- Turns the drive of a robot's swivelling wheel unit from a vertical shaft to its level axle.
- Datum: the point where the two axes cross, at 90°; heights go up the vertical shaft.
- Vertical shaft: 2 mm, knurled, from height 2.2 to a 3 mm shoulder at 6.5. The gear is pushed on from below and must stay there.
- The wheel unit's hub, 5.6 mm across, starts at 6.7 and turns against this part.
- Mating pinion on the axle: nylon, 10 teeth, module 0.8, 20°, profile shift +0.3, face 2.4 mm. The axle must turn 1.5 times as fast as the gear.
- The axle is 2 mm thick and passes through the datum. On the pinion's side it has a 3 mm collar, from 2.6 to 3.6 mm off the datum.
- Free radius round the shaft: 7.9 mm. Free height: up to 8.6 outside the hub.
- 15 mN·m running, about 120 mN·m if the unit jams and the motor stalls.
- 200,000 a year.

Fifteen teeth on ten give the 1.5 ratio, and module 0.8 makes the gear 12 mm across at the pitch line. With its backing disc it measures 12.8 mm, inside the free radius. The teeth carry a shift of -0.3 to match the pinion's +0.3, which keeps the ten-tooth pinion from being thin at the root.

The stall is what loads them. At a mean radius of 5 mm, 120 mN·m is 24 N. On a 2.4 mm face that makes roughly 50 MPa at the root: tolerable in acetal for a short jam. Acetal also runs well against a nylon pinion.

Straight bevel teeth draw from a two-part mould that parts behind them. A 0.9 mm disc backs their large ends.

The hub rises to 6.5 mm and stops on the shaft's shoulder, which leaves 0.2 mm to the wheel unit's hub. The 1.96 mm bore grips the knurl over about 4 mm. The small ends stop at 2.4 mm and clear the axle.

The part in FreeCAD (millimetres):

```python
"""Bevel gear."""

import math

import FreeCAD as App
import Part
from FreeCAD import Vector

DRAFT = 1.0  # degrees, on walls
PLAY = 0.2  # between mouldings
LEAD_IN = 0.3
PRESS_D = 1.96  # acetal or nylon bore on a knurled shaft, whose crests stand 0.2 over it
THRUST_D = 5.6
WHEEL_D = 16
AXLE_Z = WHEEL_D / 2
CARRIER_HUB = 14.7
BEVEL_MODULE, BEVEL_TEETH, PINION_TEETH, BEVEL_FACE = 0.8, 15, 10, 2.4
BACKLASH = 0.1
SHIFT = 0.3
CASE_BEARING_TOP = 22.3
DRIVE_JOURNAL = (CARRIER_HUB - PLAY, CASE_BEARING_TOP + PLAY)


def lean(height, angle):
    """How far a drafted face moves over that height."""
    return abs(height) * math.tan(math.radians(angle))


def polar(r, degrees, z):
    return Vector(r * math.cos(math.radians(degrees)), r * math.sin(math.radians(degrees)), z)


def post(d, start, end, angle=0):
    """A round post of diameter d at its end, drafted wider toward its start."""
    if angle == 0:
        return Part.makeCylinder(d / 2, end - start, Vector(0, 0, start))
    return Part.makeCone(d / 2 + lean(end - start, angle), d / 2, end - start, Vector(0, 0, start))


def bore(d, mouth, end):
    """A straight hole, up to a lead-in at its mouth."""
    straight = Part.makeCylinder(d / 2, mouth - LEAD_IN - end, Vector(0, 0, end))
    lead_in = Part.makeCone(d / 2, d / 2 + LEAD_IN, LEAD_IN, Vector(0, 0, mouth - LEAD_IN))
    return [straight, lead_in]


def flank(teeth, module, shift=0, backlash=BACKLASH):
    """One involute flank, 20 degrees, as (radius, angle from the tooth's middle): root, then three points up to the tip."""
    pitch = module * teeth / 2
    base, root, tip = pitch * math.cos(math.radians(20)), pitch - module * (1.25 - shift), pitch + module * (1 + shift)
    involute = lambda r: math.tan(math.acos(base / r)) - math.acos(base / r)
    half = (module * (math.pi / 2 + 2 * shift * math.tan(math.radians(20))) - backlash / 2) / (2 * pitch) + involute(pitch)
    start = max(base, root + 0.2 * module)
    curve = [(r, math.degrees(half - involute(r))) for r in (start, (start + tip) / 2, tip)]
    return [(root, curve[0][1] + math.degrees(0.08 * module / root)), *curve]


def toothed(teeth, side, level):
    """A wheel's outline at that height, from one flank; a tooth points along +x."""
    edges = []
    for k in range(teeth):
        up, down = ([polar(r, 360 * k / teeth + way * a, level) for r, a in side] for way in (-1, 1))
        following = polar(side[0][0], 360 * (k + 1) / teeth - side[0][1], level)
        edges += [
            Part.LineSegment(up[0], up[1]).toShape(),
            Part.Arc(up[1], up[2], up[3]).toShape(),
            Part.LineSegment(up[3], down[3]).toShape(),
            Part.Arc(down[3], down[2], down[1]).toShape(),
            Part.LineSegment(down[1], down[0]).toShape(),
            Part.LineSegment(down[0], following).toShape(),
        ]
    return Part.Wire(edges)


def bevel_flank(teeth, mate, shift):
    """A bevel tooth's flank at its large end, as (radius, angle, height over the apex)."""
    cone = math.atan2(teeth, mate)
    pitch_z, virtual = BEVEL_MODULE * mate / 2, teeth / math.cos(cone)
    return [(r * math.cos(cone), a / math.cos(cone), pitch_z - (r - BEVEL_MODULE * virtual / 2) * math.sin(cone)) for r, a in flank(virtual, BEVEL_MODULE, shift, 1.5 * BACKLASH)]


def bevel_front(teeth, mate, shift):
    """The height of a bevel gear's small end over its apex."""
    return bevel_flank(teeth, mate, shift)[-1][2] * (1 - 2 * BEVEL_FACE / (BEVEL_MODULE * math.hypot(teeth, mate)))


def bevel_teeth(teeth, mate, shift):
    """Straight bevel teeth that run to an apex at the origin. Gives them, the height of their back, and their outer radius."""
    side = bevel_flank(teeth, mate, shift)
    front, back, outer = bevel_front(teeth, mate, shift), side[0][2], side[-1][0]
    outlines = [toothed(teeth, [(r * level / z, a) for r, a, z in side], level) for level in (front, back)]
    solid = Part.makeLoft(outlines, True, True)
    return solid.common(post(2 * outer - 0.1, 0, back + 1)), back, outer


gear, back, outer = bevel_teeth(BEVEL_TEETH, PINION_TEETH, -SHIFT)
disc = post(2 * outer + 0.2, back, back + 0.9)
hub = post(THRUST_D - 0.6, back, DRIVE_JOURNAL[0] - AXLE_Z, DRAFT)
gear = gear.fuse(disc.fuse(hub)).removeSplitter()
gear = gear.cut(bore(PRESS_D, DRIVE_JOURNAL[0] - AXLE_Z, 0)).removeSplitter()

result = gear
Part.show(result)
```
